- Lower half of a drone's rudder, and the half that is driven.
- It stands from 45.5 to 166 mm above the wing's chord plane, and turns by 25° each way on a fixed, upright carbon rod 4 mm across.
- The trailing edge is upright, 60 mm behind the rod.
- The fin ahead has a hollow round the rod's axis, with a radius of 7.6 mm at the bottom and 7.2 mm at the top.
- A lever is glued under the lower end. Its dowel, 2 mm across and 13 mm behind the rod, reaches 10 mm up into the rudder and passes on as much as 0.40 N m.
- The upper half is glued on top, with a like dowel in line that reaches 6 mm down.
- Outdoors, up to 70 °C. Ten a year.

The drive comes in at the bottom, and friction on the rod would eat into it. So the two hinge seats are reamed to 4.1 mm, and they are only 5 mm long, one at each end.

At full torque the dowel presses with 0.40 / 0.013 = 31 N. It sits in a seat of its own, 5 mm long with a wall of 0.9 mm, printed on to the end rib. The upper dowel has the same, so both halves turn as one.

The body is a closed shell of PA12, sintered standing on its lower rib, with a skin of about 0.74 mm. A closed section resists twist far better than an open one of the same weight. The nose is round about the rod, with a radius of 6.8 mm at the bottom and 6.4 mm at the top, which leaves 0.8 mm to the fin at every angle. A slot in both ribs lets the powder out.

The model, in CadQuery:

```python
"""Rudder lower.

z is the height above the wing's chord plane, and y runs aft; the rod's axis stands at x = 0, y = 915.
"""

import math
import cadquery as cq

SKIN = 0.72                    # wings and tail
RIB = 0.9
COLLAR, COLLAR_WALL = 5, 0.9   # length and wall of a rib's seat for a tube
EDGE = 1.0                     # thickness of trailing edges
FIT = 0.3                      # a printed bore over its tube
RUN = 0.1                      # a reamed bore that turns on its tube
LEAD = 0.3                     # lead-in of bores
PIN_D = 2
ARM_Z = 1.5
FIN_SERVO_H = 47
HINGE_ROD_D = 4
DOWEL_OFFSET = 13                                    # a lever's dowel stands so far behind the hinge
FIN_SEAMS = (33, 166, 289)
FIN_TE = 975
FIN_CHORDS = (177, 105)
FIN_THICK = 0.11
RUDDER_Y = 915
UP = (0, 0, 1)
AFT = (0, 1, 0)
RUDDER_H = FIN_SERVO_H - ARM_Z


def half_depth(chord, y):
    """Half the thickness of the NACA four-digit section at y behind the leading edge."""
    s = y / chord
    half = 5 * FIN_THICK * (0.2969 * math.sqrt(s) - 0.126 * s - 0.3516 * s ** 2 + 0.2843 * s ** 3 - 0.1036 * s ** 4)
    return chord * half + s * EDGE / 2


def slope(chord, y):
    return (half_depth(chord, y + 0.01) - half_depth(chord, y - 0.01)) / 0.02


def fin_chord(h):
    share = (h - FIN_SEAMS[0]) / (FIN_SEAMS[-1] - FIN_SEAMS[0])
    return FIN_CHORDS[0] + (FIN_CHORDS[1] - FIN_CHORDS[0]) * share


def section(h, inset=0.0):
    """The rudder's outline at a height with its round nose, or what lies inset inside it."""
    chord = fin_chord(h)
    hinge = RUDDER_Y - FIN_TE + chord
    end = chord
    while inset and half_depth(chord, end) < inset + 0.4:
        end -= 0.25

    def point(y):
        lean = slope(chord, y)
        step = inset / math.hypot(1, lean)
        return y + lean * step, half_depth(chord, y) - step

    upper = [point(hinge + (end - hinge) * k / 5) for k in range(6)]
    lower = [(y, -x) for y, x in upper]
    nose = (hinge - half_depth(chord, hinge) + inset, 0)
    return (
        cq.Workplane(cq.Plane((0, FIN_TE - chord, h), AFT, UP))
        .spline(upper[::-1])
        .threePointArc(nose, lower[0])
        .spline(lower[1:], includeCurrent=True)
        .close()
        .val()
    )


def rudder_body(hs, inset=0.0):
    """The rudder's whole section between two heights."""
    return cq.Workplane(obj=cq.Solid.makeLoft([section(h, inset) for h in hs], True))


def bore(d, y, h0, h1):
    """A hole with a lead-in at both ends."""
    r = d / 2
    return (
        cq.Workplane("XZ", origin=(0, y, 0))
        .polyline([(0, h0), (r + LEAD, h0), (r, h0 + LEAD), (r, h1 - LEAD), (r + LEAD, h1), (0, h1)])
        .close()
        .revolve(360, (0, 0), (0, 1))
    )


h0, h1 = RUDDER_H, FIN_SEAMS[1]
tubes = ((RUDDER_Y, HINGE_ROD_D + RUN), (RUDDER_Y + DOWEL_OFFSET, PIN_D + FIT))

rudder = rudder_body((h0, h1)).cut(rudder_body((h0 + RIB, h1 - RIB), SKIN + 0.02))
for y, d in tubes:
    for h in (h0, h1 - COLLAR):
        rudder = rudder.union(cq.Workplane(origin=(0, y, h)).circle(d / 2 + COLLAR_WALL).extrude(COLLAR))
for y, d in tubes:
    rudder = rudder.cut(bore(d, y, h0, h1))

window = (
    cq.Workplane(origin=(0, RUDDER_Y + DOWEL_OFFSET + 3.5, h0))
    .box(4, 11.5, h1 - h0, centered=(True, False, False))
)
result = rudder.cut(window)
```
